We need the landing leg for a 2.6 kg quadcopter, one on each side, 1,000 a year. Measure x outward from the aircraft's centreline, y from the leg's middle, z from the ground.

The hull's flat underside is at z = 150. It has M3 threaded inserts at x = 41.5 and 57.5, y = ±76, and bears out to at least x = 70 there. Between each pair, at x = 49.5, a 4.4 mm lead socket hangs 6.4 mm down.

The leg also carries two flat aerials, 24 × 4 × 0.4 mm, or one aerial and a compass 18 × 4.2 × 3 mm. They lie lengthwise, centred at y = ±56 and at least 60 mm below the hull. Their leads, up to 1.4 mm thick, run up to the sockets.

Cameras swing between the legs: stay outside x = 70 below z = 100. Touch the ground beyond x = 80. A hard landing puts 76 N on one leg. Expect strong sun, −10 to 45 °C.

The leg has to be light, stand sun and hide its leads. I make it a loop of open channel with a crossbar, moulded in ASA with 1.8 mm walls, down to about 1 mm along the long edges of the crossbar's flat floors. The channel opens inward, so the mould parts along that side; only the pads' top and holes need a slide. Fore and aft are alike, so one mould serves both sides.

The loop meets the ground at about x = 91. There the landing load levers each pad about its outer edge at x = 65. With half the load a pad, the toe screw at 41.5 holds 38 × 26/23.5 = 42 N. The heel screw alone, 7.5 mm from that edge, would see 132 N, so each pad has both.

Fifteen cross ribs, 1.2 mm thick, stiffen the loop. They stop 1.6 mm below the open side, which leaves room for a 1.4 mm lead. The crossbar at z = 76 is divided into cells; those at y = ±56 are about 26 mm long and take the aerials and compass on a flat floor. The dividers at y = ±70 and the 3.8 mm walls at y = ±86, where the crossbar meets the uprights, each have a notch for the lead, 2 mm wide and 1.6 mm deep from the open side. Without it, a 1.4 mm lead would stand its full thickness proud there. A 5.5 mm hole in each 4 mm pad clears the lead socket.

CAD program (CadQuery, mm):

```python
"""Leg."""

import math
import cadquery as cq

TUB_Z = 150
INSIDE_R = 0.8
RIB_FILLET = 0.5
M3_CLEAR = 3.4
LEG_WALL = 1.8
LEG_BOW = [(-8, 91), (7, 90), (40, 86.5), (76, 81), (105, 75), (125, 67.5), (140, 56.5), (150, 45), (160, 31)]  # z, x of the open side
SKID_W = 13.5
LEG_ROWS = [(73, 158, 19, 22), (76, 148, 18.5, 20), (85.5, 120, 15.5, 13), (93.5, 76, 14.5, 11.5), (92.5, 42, 14, 11), (87, 21, 13.5, 11),
            (76, 9.8, SKID_W, 11), (60, SKID_W / 2, SKID_W, 11), (0, SKID_W / 2, SKID_W, 11)]  # y, z, width, depth
BAR_Z, BAR_W, BAR_DEPTH, BAR_END = 76, 13, 10, 93
LEG_RIB_T, LEG_RIB_SINK, LEG_RIBS, BAR_RIBS, BAR_FLAT = 1.2, 1.6, 15, (-85, -70, -42, -14, 14, 42, 70, 85), 4.6
PAD_Y, PAD_T, PAD_TOE, PAD_HEEL, PAD_W, PAD_DRAFT = 76, 4, 35, 52, 17.5, 0.6
TOE_SCREW_X, HEEL_SCREW_X = 41.5, 57.5  # one screw in the pad's toe and one inside the leg's channel
LEG_SCREWS = [(x, end * PAD_Y) for end in (1, -1) for x in (TOE_SCREW_X, HEEL_SCREW_X)]
LEAD_X = 49.5
LEAD_D = 5.5
LEAD_NOTCH_W = 2


def tan(degrees):
    return math.tan(math.radians(degrees))


def polar(radius, degrees, centre=(0, 0)):
    return (centre[0] + radius * math.cos(math.radians(degrees)), centre[1] + radius * math.sin(math.radians(degrees)))


def blend(rows, t):
    """The row at t on a smooth curve through rows (t, values...) that never overshoots them."""
    k = min(max(sum(row[0] <= t for row in rows) - 1, 0), len(rows) - 2)
    rate = lambda i, j: (rows[i + 1][j] - rows[i][j]) / (rows[i + 1][0] - rows[i][0])

    def slope(i, j):
        before, after = rate(max(i - 1, 0), j), rate(min(i, len(rows) - 2), j)
        return 2 * before * after / (before + after) if before * after > 0 else 0

    h = rows[k + 1][0] - rows[k][0]
    u = (t - rows[k][0]) / h
    return [(1 + 2 * u) * (1 - u) ** 2 * rows[k][j] + u * (1 - u) ** 2 * h * slope(k, j) + u * u * (3 - 2 * u) * rows[k + 1][j] + u * u * (u - 1) * h * slope(k + 1, j)
            for j in range(len(rows[0]))]


def stations(rows, count):
    return [blend(rows, rows[0][0] + (rows[-1][0] - rows[0][0]) * k / count) for k in range(count + 1)]


def outline(circles, inset=0.0, z=0.0):
    """The belt that runs anticlockwise round circles (x, y, radius)."""
    circles = [(x, y, r - inset) for x, y, r in circles]
    normals = [math.degrees(math.atan2(b[1] - a[1], b[0] - a[0]) - math.acos((a[2] - b[2]) / math.dist(a[:2], b[:2])))
               for a, b in zip(circles, circles[1:] + circles[:1])]
    on = lambda circle, angle: cq.Vector(*polar(circle[2], angle, circle), z)
    edges = []
    for k, circle in enumerate(circles):
        start, end = normals[k - 1], normals[k]
        sweep = (end - start) % 360
        edges.append(cq.Edge.makeThreePointArc(on(circle, start), on(circle, start + sweep / 2), on(circle, end)))
        edges.append(cq.Edge.makeLine(on(circle, end), on(circles[(k + 1) % len(circles)], end)))
    return cq.Wire.assembleEdges(edges)


def drafted(circles, z0, z1, draft):
    """A prism on an outline, from z0 to z1."""
    return cq.Solid.makeLoft([outline(circles, 0, z0), outline(circles, abs(z1 - z0) * tan(draft), z1)], True)


def rib(a, b, thickness, z_tip, z_root, draft=0.6):
    """A rib from a to b that has its thickness at its free edge."""
    return drafted([(*a, thickness / 2), (*b, thickness / 2)], z_tip, z_root, draft=-draft)


def inside_corners(solid):
    """The edges along which two faces meet in a sharp hollow."""
    faces = {}
    for face in solid.Faces():
        for edge in face.Edges():
            faces.setdefault(edge.hashCode(), []).append((edge, face))
    corners = []
    for pair in faces.values():
        if len(pair) == 2:
            (edge, a), (_, b) = pair
            middle = edge.positionAt(0.5)
            normal_a, normal_b = a.normalAt(middle), b.normalAt(middle)
            # A step out of one face and into the other stays in the material only at a hollow
            if normal_a.cross(normal_b).Length > 0.3 and solid.isInside(middle + (normal_a - normal_b) * 0.02):
                corners.append(edge)
    return corners


def bow(z):
    return blend(LEG_BOW, z)[1]


def leg_stations(count):
    """Along the loop: a point on its open side, the way across it, its width and its depth."""
    rows = [*LEG_ROWS, *[(-y, *rest) for y, *rest in LEG_ROWS[-2::-1]]]
    run = [sum(math.dist(a[:2], b[:2]) for a, b in zip(rows[:k], rows[1:k + 1])) for k in range(len(rows))]
    rows = [(t, *row) for t, row in zip(run, rows)]
    for t, y, z, width, depth in stations(rows, count):
        ahead, behind = blend(rows, t + 4), blend(rows, t - 4)
        across = cq.Vector(0, behind[2] - ahead[2], ahead[1] - behind[1]).normalized()
        yield cq.Vector(bow(z), y, z), across, width, depth


def arch(centre, across, width, depth):
    """The leg's section: round toward +x, and reaching past the open side."""
    half = [(1.01, -2), (0.96, 0.75 * depth), (0.72, 1.225 * depth)]
    points = [centre + across * (side * u * width / 2) + cq.Vector(h, 0, 0) for side, order in ((-1, half), (1, half[::-1])) for u, h in order]
    return cq.Wire.assembleEdges([cq.Edge.makeBezier(points), cq.Edge.makeLine(points[-1], points[0])])


def leg_loop(wall):
    sections = []
    for centre, across, width, depth in leg_stations(72):
        slope = bow(centre.z + 0.5) - bow(centre.z - 0.5)
        sections.append(arch(centre, across + cq.Vector(slope * across.z, 0, 0), width - 2 * wall, depth - wall * math.hypot(1, slope)))
    return cq.Workplane(obj=cq.Solid.makeLoft(sections))


def leg_inboard():
    """All that lies inboard of the leg's open side."""
    points = [(x, z) for z, x in stations(LEG_BOW, 21)]
    return (
        cq.Workplane("XZ", origin=(0, -150, 0))
        .moveTo(0, points[0][1])
        .lineTo(*points[0])
        .spline(points[1:], includeCurrent=True)
        .lineTo(0, points[-1][1])
        .close()
        .extrude(-300)
    )


def bar_plane(y):
    """The plane of the crossbar's open side, with x along the bar."""
    return cq.Plane((bow(BAR_Z), y, BAR_Z), (0, 1, 0), (1, 0, 0))


def bar_pocket(y0, y1):
    """One cell of the crossbar's channel."""
    floor, width = BAR_DEPTH - LEG_WALL, BAR_W - 2 * LEG_WALL
    plane = bar_plane((y0 + y1) / 2)
    levels = [(-3, 0, width), (floor - 3.4, 0.3, width - 1), (floor, 0.5, BAR_FLAT)]
    return cq.Solid.makeLoft([cq.Workplane(plane).workplane(offset=h).rect(y1 - y0 - LEG_RIB_T - shorter, w).val() for h, shorter, w in levels], True)


pad_layer = (
    cq.Workplane("XY")
    .box(200, 300, 30, centered=(True, True, False))
    .rotate((0, 0, 0), (0, 1, 0), PAD_DRAFT)
    .translate((TOE_SCREW_X, 0, TUB_Z - PAD_T))
)

# The room inside the leg's wall, rounded where it meets the pads and parted by the ribs
leg_ribs = [rib((-width, 0), (width, 0), LEG_RIB_T, LEG_RIB_SINK, depth + 2).moved(cq.Location(cq.Plane(centre, across, (1, 0, 0))))
            for centre, across, width, depth in list(leg_stations(LEG_RIBS + 3))[2:-2]]
room = (
    leg_loop(LEG_WALL)
    .cut(pad_layer)
    .edges()
    .filter(lambda e: e.Center().z > TUB_Z - 2 * PAD_T)
    .fillet(INSIDE_R)
    .cut(cq.Compound.makeCompound(leg_ribs))
)

toe = [(PAD_TOE + 3, -PAD_W / 2 + 3.3, 3), (PAD_HEEL, -PAD_W / 2 + 1, 1), (PAD_HEEL, PAD_W / 2 - 1, 1), (PAD_TOE + 3, PAD_W / 2 - 3.3, 3)]
pads = cq.Workplane(obj=cq.Compound.makeCompound([
    cq.Solid.extrudeLinear(outline([(x, y + end * PAD_Y, r) for x, y, r in toe], z=TUB_Z + 1), [], cq.Vector(0, 0, -3 * PAD_T))
    for end in (1, -1)
])).intersect(pad_layer)

bar = cq.Solid.extrudeLinear(
    arch(cq.Vector(bow(BAR_Z), -BAR_END, BAR_Z), cq.Vector(0, 0, 1), BAR_W, BAR_DEPTH), [], cq.Vector(0, 2 * BAR_END, 0)
)
part = (
    leg_loop(0)
    .union(cq.Workplane(obj=bar))
    .cut(leg_inboard())
    .cut(room)
    .cut(cq.Compound.makeCompound([bar_pocket(a, b) for a, b in zip(BAR_RIBS, BAR_RIBS[1:])]))
    .union(pads)
    .cut(cq.Workplane("XY", origin=(0, 0, TUB_Z)).box(400, 400, 50, centered=(True, True, False)))
    .cut(cq.Workplane("XY", origin=(0, 0, TUB_Z)).pushPoints(LEG_SCREWS).circle(M3_CLEAR / 2).extrude(-(PAD_T + 0.5)))
    .cut(cq.Workplane("XY", origin=(0, 0, TUB_Z)).pushPoints([(LEAD_X, PAD_Y), (LEAD_X, -PAD_Y)]).circle(LEAD_D / 2).extrude(-(PAD_T + 0.5)))
)
part = part.newObject(
    [edge for edge in inside_corners(part.solids().val()) if edge.Length() > 2 * LEG_RIB_T and edge.positionAt(0.5).z < TUB_Z - 2 * PAD_T]
).fillet(RIB_FILLET)

# Notches that lead each cable from its cell, through the last divider and the end wall, into the upright
for end in (1, -1):
    notch = rib((end * (BAR_RIBS[-2] - 1), 0), (end * BAR_END, 0), LEAD_NOTCH_W, LEG_RIB_SINK, -1)
    part = part.cut(cq.Workplane(obj=notch.moved(cq.Location(bar_plane(0)))))

result = part
```
